Insulation is needed between the copper and the iron in the slots of a vacuum pump's motor.

- Slot: 50 mm long and 14 mm deep, 10.5 mm wide under the tooth tips and 18 mm at the floor. Corner radii are 0.5 mm at the tips and 1.25 mm at the floor.
- The mouth, 2.5 mm wide, must stay open for the winding needle.
- At each end lies a plastic coil former with a 1.5 mm base, which has the same slot shape. Saddles on it overhang the slot's sides by 0.25 mm.
- The slot takes 104 wires of 1 mm. The winding works at 183 V, from a 280 V supply.
- After winding, a strip closes the mouth from inside and needs something to rest on.
- Epoxy is then drawn in under vacuum. The motor's inside runs at about 100 °C.
- Twelve slots per motor, 12,000 pieces a year.

Insulation in a slot takes room from copper, so it should be thin, yet survive wire being pulled over it. Aramid paper is tough, stands the heat and bonds with the epoxy. At 0.25 mm thick and some 52 mm round the slot, from one edge of the mouth to the other, it takes 13 mm² of about 199 mm², or 7%.

The liner follows the floor and both sides, then folds in under the tooth tips. These two lips cover the iron there and give the closing strip its seat. They stop at the edges of the mouth, so the 2.5 mm gap stays free for the needle.

It is 53 mm long: the stack plus both former bases. If it ended flush with the stack, wire could find iron at the joint with the former. The formers' saddles cover the ends of its sides, so it cannot creep out.

It is cut on a steel-rule die and folded hot over a form.

The part in FreeCAD (millimetres):

```python
"""Slot liner."""

import FreeCAD as App
import Part
from FreeCAD import Vector
from math import cos, radians, tan

STACK_L = 50
SLOTS = 12
TOOTH_W = 8.5
TOOTH_ANGLE = 180 / SLOTS  # of the first tooth; the first slot lies on the X axis
SLOT_R, SLOT_MOUTH, SLOT_CORNER_R, SLOT_LINER_T = (36, 50), 2.5, (0.5, 1.25), 0.25  # pairs: under the tooth tips, and at the floor
WEDGE_R, WEDGE_T = SLOT_R[0] + SLOT_LINER_T, 0.5
FORMER_T = 1.5


def make_slot(length, lining=0):
    """A slot between teeth of even width, less a lining all round."""
    lean = radians(TOOTH_ANGLE)
    inner, outer = ((r, r * tan(lean) - (TOOTH_W / 2 + lining) / cos(lean)) for r in (SLOT_R[0] + lining, SLOT_R[1] - lining))
    points = [Vector(inner[0], -inner[1]), Vector(outer[0], -outer[1]), Vector(*outer), Vector(*inner)]
    slot = Part.Face(Part.makePolygon(points + points[:1])).extrude(Vector(0, 0, length))
    for (x, y), corner_r in zip((inner, outer), SLOT_CORNER_R):
        corners = [e for e in slot.Edges
                   if abs(e.CenterOfMass.x - x) < 1e-5 and abs(abs(e.CenterOfMass.y) - y) < 1e-5]
        slot = slot.makeFillet(corner_r - lining, corners)
    return slot


def make_slot_liner():
    """Folded in under the tooth tips, and runs on through both coil formers; origin on the motor's axis."""
    length = STACK_L + 2 * FORMER_T
    liner = make_slot(length).cut(make_slot(length, SLOT_LINER_T))
    mouth = Part.makeBox(WEDGE_R + WEDGE_T, SLOT_MOUTH, length, Vector(0, -SLOT_MOUTH / 2, 0))  # passes the winding needle
    return liner.cut(mouth)


result = make_slot_liner().translated(Vector(0, 0, -FORMER_T))
Part.show(result)
```
